Stations here are millimetres behind a servo motor's mounting face. The shaft needs a plain 24 h6 output end from −45 to −5, a 30 mm land for an optional oil seal, a fixed bearing (30 mm bore, 16 wide) from 7.5, a floating one (17 mm bore, 12 wide) from 145, and a 1:10 taper, 10 mm across at 164.5, for an encoder hub drawn up by a central M4 screw; between the bearings it carries ten-pole magnets with an inside diameter of 36 mm from 34.75 to 134.25, whose flux it must conduct, and a 35 mm bore balance ring, 4 wide, against each end of them. It turns at up to 5000 rpm with 23.9 N m peak, 686 N radial at the tip and 196 N axial, passes a 17 mm hole behind the rear bearing, and is needed 10,000 times a year.

C45 is strong enough and carries the magnets' flux, so one solid bar serves as shaft and rotor core. It is turned, then ground at the output end, seal land, seats and taper. To run true to one another these need a 60° centre at each end. At the rear a sharp mouth on the M4 hole would give the grinder's centre only an edge to bear on, so the mouth has a 60° countersink 5 mm across. It takes 1.5 mm of the thread and leaves 7 mm full.

The diameters fall from 36 mm at the magnets toward both ends, so everything slides on from its own side. The highest nominal stress is at the 24 mm step, 40 mm from the tip: 686 × 40 / 1357 = 20 MPa in bending. A 0.8 mm fillet eases it.

The fixed bearing sits on 30.01 mm, between a 35.06 mm shoulder and a circlip groove 28.6 mm across. The floating one sits on 17.01 mm against a 22 mm collar. The balance seats, at 35.06 mm, give the rings 0.06 mm of grip.

Behind the rear bearing a 16 mm neck clears the 17 mm hole by 0.5 mm all round. The taper centres the hub without play; the M4 thread in its end is 8.5 mm deep, countersink included.

CAD program (FreeCAD, mm):

```python
"""Shaft."""

import math
import FreeCAD as App
import Part
from FreeCAD import Vector

SHAFT_D, SHAFT_OUT, SHAFT_USABLE = 24, 45, 40
FRONT_BEARING_AT, REAR_BEARING_AT = 7.5, 145
STACK_AT, STACK = 35.5, 98
LEAD = 0.5
PITCH = {2.5: 0.45, 3: 0.5, 4: 0.7, 5: 0.8, 6: 1}
TAP_DRILL = {2.5: 2.05, 3: 2.5, 4: 3.3, 5: 4.2, 6: 5}
DRILL_POINT = 140
FRONT_BEARING = (30, 62, 16)  # 6206: bore, outside, width
REAR_BEARING = (17, 40, 12)  # 6203
MAGNET_L = 49
SPACER_T = 1.5
ROTOR_L = 2 * MAGNET_L + SPACER_T
ROTOR_AT = STACK_AT + (STACK - ROTOR_L) / 2
CORE_D = 36
COLLAR_D = 35
BALANCE_W = 4
BALANCE_FIT = 0.06
BEARING_FIT, REAR_COLLAR_D, NECK_D = 0.01, 22, 16
CLIP_GROOVE_D = 28.6
CLIP_GROOVE_W = 1.6
TAPER_D, TAPER_AT, TAPER_END, TAPER_THREAD = 10, 164.5, 173, 8.5  # 1:10
CENTRE_D, REAR_CENTRE_D = 3.5, 5  # 60 degree centres for grinding; the rear one is the mouth of the M4 hole


def slope(height, degrees):
    return height * math.tan(math.radians(degrees))


def half_section(points):
    """A profile of (radius, z), to be revolved about Z."""
    corners = [Vector(r, 0, z) for r, z in points]
    return Part.Face(Part.makePolygon(corners + corners[:1]))


def drill_depth(size, thread):
    """Depth of the tap drill's full diameter under a blind thread."""
    return thread + 1.6 * PITCH[size]


def tapped_hole(size, thread):
    """A blind tapped hole that goes down from z = 0."""
    core, depth = TAP_DRILL[size] / 2, drill_depth(size, thread)
    point = slope(core, 90 - DRILL_POINT / 2)
    profile = half_section([(0, 0), (size / 2, 0), (size / 2, -thread), (core, -thread), (core, -depth), (0, -depth - point)])
    return profile.revolve(Vector(0, 0, 0), Vector(0, 0, 1), 360)


FRONT_BEARING_END = FRONT_BEARING_AT + FRONT_BEARING[2]
ROTOR_END = ROTOR_AT + ROTOR_L
FRONT_JOURNAL, REAR_JOURNAL = FRONT_BEARING[0] + BEARING_FIT, REAR_BEARING[0] + BEARING_FIT
SEAL_LAND, OUTPUT_D, BALANCE_SEAT = FRONT_BEARING[0] - 0.05, SHAFT_D - 0.006, COLLAR_D + BALANCE_FIT
STEP_AT, JOURNAL_END = SHAFT_USABLE - SHAFT_OUT, REAR_BEARING_AT + REAR_BEARING[2] + LEAD


def taper_r(station):
    return (TAPER_D - (station - TAPER_AT) / 10) / 2


SHAFT_FRONT = [(OUTPUT_D / 2 - 1, -SHAFT_OUT), (OUTPUT_D / 2, 1 - SHAFT_OUT), (OUTPUT_D / 2, STEP_AT), (SEAL_LAND / 2 - 0.6, STEP_AT), (SEAL_LAND / 2, STEP_AT + 1),
               (SEAL_LAND / 2, FRONT_BEARING_AT - CLIP_GROOVE_W), (FRONT_JOURNAL / 2, FRONT_BEARING_AT), (FRONT_JOURNAL / 2, FRONT_BEARING_END),
               (BALANCE_SEAT / 2 - 0.3, FRONT_BEARING_END), (BALANCE_SEAT / 2, FRONT_BEARING_END + 1), (BALANCE_SEAT / 2, ROTOR_AT), (CORE_D / 2, ROTOR_AT)]
SHAFT_REAR = [(taper_r(TAPER_END) - LEAD, TAPER_END), (taper_r(TAPER_END - LEAD), TAPER_END - LEAD), (taper_r(TAPER_AT), TAPER_AT), (NECK_D / 2 - LEAD, TAPER_AT), (NECK_D / 2, TAPER_AT - LEAD),
              (NECK_D / 2, JOURNAL_END + 1), (REAR_JOURNAL / 2, JOURNAL_END), (REAR_JOURNAL / 2, REAR_BEARING_AT), (REAR_COLLAR_D / 2 - 0.3, REAR_BEARING_AT), (REAR_COLLAR_D / 2, REAR_BEARING_AT - 0.3),
              (REAR_COLLAR_D / 2, ROTOR_END + BALANCE_W + 1), (BALANCE_SEAT / 2 - 0.3, ROTOR_END + BALANCE_W + 1), (BALANCE_SEAT / 2, ROTOR_END + BALANCE_W), (BALANCE_SEAT / 2, ROTOR_END), (CORE_D / 2, ROTOR_END)]

profile = half_section([(0, slope(CENTRE_D / 2, 60) - SHAFT_OUT), (CENTRE_D / 2, -SHAFT_OUT), *SHAFT_FRONT, *SHAFT_REAR[::-1], (REAR_CENTRE_D / 2, TAPER_END), (0, TAPER_END - slope(REAR_CENTRE_D / 2, 60))])
shaft = profile.revolve(Vector(0, 0, 0), Vector(0, 0, 1), 360)

step_edges = [e for e in shaft.Edges if isinstance(e.Curve, Part.Circle)
              and abs(e.Curve.Radius - OUTPUT_D / 2) < 1e-4 and abs(e.CenterOfMass.z - STEP_AT) < 1e-4]
shaft = shaft.makeFillet(0.8, step_edges)

groove_at = Vector(0, 0, FRONT_BEARING_AT - CLIP_GROOVE_W)
clip_groove = Part.makeCylinder(CORE_D / 2, CLIP_GROOVE_W, groove_at).cut(Part.makeCylinder(CLIP_GROOVE_D / 2, CLIP_GROOVE_W, groove_at))
shaft = shaft.cut(clip_groove)

shaft = shaft.cut(tapped_hole(4, TAPER_THREAD).translated(Vector(0, 0, TAPER_END)))

result = shaft
Part.show(result)
```
